In the last joint of a robot hand's digit, a nylon fingertip with two lugs, 17 mm over their outsides, 12 mm apart and bored 5 mm, swings on a fixed 3 mm steel pin inside a fork 17.6 mm wide; this part is the bearing between them. Two 0.5 mm cords, which pull the tip closed or open with up to 72 N, must act 2.25 mm from the pin's axis, and lie three cord widths side by side about a line 1.8 mm from the joint's middle. The joint runs dry, and twenty bearings a year are needed.

A lever of 2.25 mm is less than the radius of the lugs' bore, so no separate pulley could fit round a bearing here. The bearing has to be the pulley. I turn a groove into the bush, 4.0 mm at its floor, so the cord's centre runs at 2.25 mm. It is 1.6 mm wide for three cords of 0.5 mm.

The bush is 5.04 mm outside and is pressed into both lugs, so the groove turns with the fingertip. Its bore of 3.05 mm runs on the pin. Under the groove only 0.48 mm of wall is left, but the steel pin backs it there.

At 17.4 mm it stands 0.2 mm out of each lug and leaves 0.1 mm a side in the fork, so the bronze rubs on the fork and the lugs don't. Phosphor bronze runs dry on steel at these slow speeds. It is turned, reamed and parted off from rod, with 0.2 mm chamfers to start the press.

The part in OpenSCAD (millimetres):

```openscad
// End bush. Its groove is the end joint's pulley.

$fn = 96;

BUSH_D = 5;
BUSH_L = 17.4;
BUSH_BORE = 3.05;
TENDON_R = [7.5, 4.5, 2.25];  // root, middle, end: the cords' levers shrink as the reach to the fingertip does, so that every pad presses
GROOVE_W = 1.6;
GROOVES = [1.8, 4.5];
CORD = 0.5;

// Ring about z, with its four edges chamfered if edge is given.
module ring(bore, outside, z0, z1, edge = 0) {
    a = bore / 2;
    b = outside / 2;
    rotate_extrude()
        polygon(edge == 0
            ? [[a, z0], [b, z0], [b, z1], [a, z1]]
            : [[a + edge, z0], [b - edge, z0], [b, z0 + edge], [b, z1 - edge],
               [b - edge, z1], [a + edge, z1], [a, z1 - edge], [a, z0 + edge]]);
}

module knuckle_bush() {
    ring(BUSH_BORE, BUSH_D + 0.04, -BUSH_L / 2, BUSH_L / 2, 0.2);
}

difference() {
    knuckle_bush();
    ring(2 * TENDON_R[2] - CORD, 2 * BUSH_D, GROOVES[0] - GROOVE_W / 2, GROOVES[0] + GROOVE_W / 2);
}
```
